Two upright cheeks hold a robot's shoulder reducer. Please design the forward block that joins them and stands on the turret deck.

Origin on the shoulder axis, x to the rear, y up, in mm. The cheeks' inner faces are 59 apart. Each offers M8 clearance holes at (-16, -117), (4, -155) and (31, -203), with a friction washer 0.15 thick at each hole. Their front edge slopes from (18, -218) to (-83, -49). The deck lies at y = -218, with two M8 screws coming up at x = 45, 15 either side of the middle, and an 8 mm pin between them.

Keep clear of the reducer, radius 93 about the origin, and of a cable hole, radius 18 at (63, -137).

A second block stands 217.5 behind; together they react 1,750 N m. We build 24 a year.

The couple puts 1,750 / 0.2175 = 8 kN through this block, half from each cheek. A solid block of 6061 takes that easily and spreads the cheeks' screws along their height. It is milled half way from each side, so one ordinary cutter reaches the full depth.

Its thickness is 58.7 mm: the 59 mm gap less a washer on each side. In side view it is a parallelogram, 52 mm wide and 121 mm high, whose front follows the cheeks' slope. The top ends 4 mm below the reducer, and the rear face passes 17 mm from the cable hole.

Each side has three M8 threads, 17 mm deep, for full grip in aluminium. The foot has two more and a pressed-pin hole, 11 mm deep, that fixes its place on the deck. The foot's threads miss the lowest side threads by 6 mm.

The model, in build123d:

```python
"""Front brace."""

import math
from build123d import *

SHOULDER_Z = 765
NIP = 0.02  # taken off a bore that a bearing or dowel is pressed into
PITCH = {3: 0.5, 4: 0.7, 5: 0.8, 6: 1, 8: 1.25}
CORE = {3: 2.5, 4: 3.3, 5: 4.2, 6: 5, 8: 6.8}
TURRET_PLATE_Z = 477
TURRET_PLATE_H = 19
HOUSING_H = 51
CHEEK_GAP, CHEEK_R = 59, 96
CHEEK_TOE = 18
BRACE_H = 121
BRACE_W = 52
BRACE_SCREWS = [(-16, -117), (4, -155), (31, -203)]
BRACE_FEET_X, BRACE_FEET_Y, BRACE_DOWEL_DEPTH = 45, 15, 11
GRIP_FOIL = 0.15
HOUSING_Z = TURRET_PLATE_Z + TURRET_PLATE_H
DECK_Z = HOUSING_Z + HOUSING_H
CHEEK_FOOT = DECK_Z - SHOULDER_Z
DOWN = (Align.CENTER, Align.CENTER, Align.MAX)
OVER = Rot(180, 0, 0)


def polar(r, angle, centre=(0, 0)):
    return centre[0] + r * math.cos(math.radians(angle)), centre[1] + r * math.sin(math.radians(angle))


def on(points, z=0, under=False):
    """Places on a face at height z; each looks out of the face."""
    return [Pos(x, y, z) * OVER if under else Pos(x, y, z) for x, y in points]


def edgewise(points, way):
    """Places on a side face that looks along way."""
    return [Location(Plane(point, z_dir=way)) for point in points]


def bore(places, d, depth, lead=0):
    with Locations(*places):
        Cylinder(d / 2, depth, align=DOWN, mode=Mode.SUBTRACT)
        if lead:
            Cone(d / 2, d / 2 + lead, lead, align=DOWN, mode=Mode.SUBTRACT)


def tap(places, m, depth):
    """Blind thread, drilled three pitches deeper."""
    bore(places, m, depth)
    bore(places, CORE[m], depth + 3 * PITCH[m])


def tangent(point, r, side, centre=(0, 0)):
    """Where a line from point touches a circle; side 1 is counter-clockwise from point."""
    dx, dy = point[0] - centre[0], point[1] - centre[1]
    return polar(r, math.degrees(math.atan2(dy, dx) + side * math.acos(r / math.hypot(dx, dy))), centre)


CHEEK_CHIN = tangent((CHEEK_TOE, CHEEK_FOOT), CHEEK_R, -1)


def brace(corners, screws, feet_x, dowels=(), shim=0):
    with BuildPart() as block:
        with BuildSketch(Plane.XY.offset(shim)):
            Polygon(*corners, align=None)
        extrude(amount=CHEEK_GAP - 2 * shim)
        tap(on(screws, CHEEK_GAP - shim) + on(screws, shim, True), 8, 17)
        tap(edgewise([(feet_x, CHEEK_FOOT, CHEEK_GAP / 2 + side * BRACE_FEET_Y) for side in (-1, 1)], (0, -1, 0)), 8, 17)
        bore(edgewise([(feet_x, CHEEK_FOOT, CHEEK_GAP / 2)], (0, -1, 0)) + on(dowels, under=True), 8 - NIP, BRACE_DOWEL_DEPTH)
    return block.part


top = CHEEK_TOE + BRACE_H * (CHEEK_CHIN[0] - CHEEK_TOE) / (CHEEK_CHIN[1] - CHEEK_FOOT)
corners = [(CHEEK_TOE, CHEEK_FOOT), (CHEEK_TOE + BRACE_W, CHEEK_FOOT), (top + BRACE_W, CHEEK_FOOT + BRACE_H), (top, CHEEK_FOOT + BRACE_H)]

result = brace(corners, BRACE_SCREWS, BRACE_FEET_X, shim=GRIP_FOIL)
```
